Inside an air socket, one fixed part must hold the seal round the plug's nose, guide the valve and back the valve's rubber seat. Depths are from the socket's front face.

- Body: a 45° seat starts at 23.0, widening from 16.7 to 17.3 mm.
- Plug: nose 11 mm. Its tip reaches 20.3 latched and 21.1 at most, and the hose pulls it sideways.
- O-ring: 10.5 × 1 mm, centred at 17.5, sealing on the nose.
- A collar comes back to 15.9. Its spring, 14.65 mm inside, surrounds this part and rests on it at 23.0.
- Valve: 9.6 mm stem. Its head must stop at 26.3, pressing with up to 199 N.
- Rubber seat: a washer bored 11 mm and 17 across, front face at 24.2.
- 17.2 bar over the 17 mm washer pushes this part forwards with 390 N.
- 100,000 a year.

Seal groove, plug socket and valve guide must share one axis, so they are cut together in a piece turned from 11SMnPb30 bar and zinc plated.

The socket is 11.1 mm, which lets a side pull shift the nose by only 0.05 mm. It ends 0.2 mm beyond the deepest tip. The groove is 12.5 mm across and 1.4 mm wide. The nose leaves 0.75 mm there for a 1 mm cord, about 23% squeeze once the ring is stretched.

The front is 14.3 mm outside, so it fits within the collar spring and keeps 0.9 mm of wall behind the groove. A 1.2 mm flange, 17.2 mm across, sits on the body's cone, carries the spring and backs the rubber.

Behind it, an 11 mm boss lines the washer and stops the valve's head. The bore is 9.8 mm for the stem. The boss's end face keeps about 13 mm² outside the bore's chamfer, so 199 N gives 15 MPa.

The part in FreeCAD (millimetres):

```python
"""Seal holder.

It lies along z: its front end is at z = 0, 15.9 mm behind the socket's front face, and its rear is toward -z.
A name in _AT is a depth behind the socket's front face.
"""

import FreeCAD as App
import Part
from FreeCAD import Vector

PLAY = 0.1
EDGE = 0.2
PLUG_NOSE_D = 11
PLUG_NOSE_L = 7.8
PLUG_GROOVE_L = 13.7  # from its tip to the latched balls
OVERTRAVEL = 0.8  # room to push it past the latch
HOLDER_SEAT_AT = 23
RIDGE_D = 16.7
JOINT_CORE = 17.3
BALL_AT = 6.6
PLUG_TIP_AT = BALL_AT + PLUG_GROOVE_L
COLLAR_AT, COLLAR_RIM_D = 5.7, 13.4
COLLAR_L = 3.8
COLLAR_PUSH = PLUG_TIP_AT - PLUG_NOSE_L - (COLLAR_RIM_D - PLUG_NOSE_D) / 2 - COLLAR_AT
COLLAR_TRAVEL = COLLAR_PUSH + OVERTRAVEL
HOLDER_AT = COLLAR_AT + COLLAR_L + COLLAR_TRAVEL
HOLDER_D, HOLDER_NOSE_D, HOLDER_LIP, HOLDER_LEAD_IN, HOLDER_FLANGE = JOINT_CORE - PLAY, 14.3, 0.9, 0.5, 1.2
HOLDER_SOCKET_D = PLUG_NOSE_D + PLAY  # keeps the plug's nose centred in the O-ring when the hose pulls sideways
HOLDER_SOCKET_L, BOSS_D, BOSS_L = PLUG_TIP_AT + OVERTRAVEL + EDGE - HOLDER_AT, 11, 2.1
GLAND_D = 12.5
GLAND_W = 1.4
SEAL_AT = HOLDER_SEAT_AT + HOLDER_FLANGE
HEAD_AT = SEAL_AT + BOSS_L
HOLDER_L = HEAD_AT - HOLDER_AT
STEM_D = 9.6
HOLDER_BORE = STEM_D + 2 * PLAY
FLANGE_Z = HOLDER_AT - HOLDER_SEAT_AT
HOLDER_FRONT = [
    (HOLDER_NOSE_D - 2 * EDGE, 0), (HOLDER_NOSE_D, -EDGE), (HOLDER_NOSE_D, FLANGE_Z), (RIDGE_D, FLANGE_Z),
    (HOLDER_D, FLANGE_Z - (HOLDER_D - RIDGE_D) / 2)]
HOLDER_REAR = [(HOLDER_D, BOSS_L - HOLDER_L), (BOSS_D, BOSS_L - HOLDER_L), (BOSS_D, -HOLDER_L)]
HOLDER_INSIDE = [
    (HOLDER_SOCKET_D + 2 * HOLDER_LEAD_IN, 0), (HOLDER_SOCKET_D, -HOLDER_LEAD_IN), (HOLDER_SOCKET_D, -HOLDER_SOCKET_L),
    (HOLDER_BORE, -HOLDER_SOCKET_L - (HOLDER_SOCKET_D - HOLDER_BORE) / 2), (HOLDER_BORE, EDGE - HOLDER_L), (HOLDER_BORE + 2 * EDGE, -HOLDER_L)]


def make_bush(outside, inside):
    """An outline less its hollow, revolved."""
    section = [Vector(d / 2, 0, z) for d, z in outside + inside[::-1]]
    face = Part.Face(Part.makePolygon(section + section[:1]))
    return face.revolve(Vector(0, 0, 0), Vector(0, 0, 1), 360)


gland = Part.makeCylinder(GLAND_D / 2, GLAND_W, Vector(0, 0, -HOLDER_LIP - GLAND_W))
holder = make_bush(HOLDER_FRONT + HOLDER_REAR, HOLDER_INSIDE).cut(gland)

result = holder
Part.show(result)
```
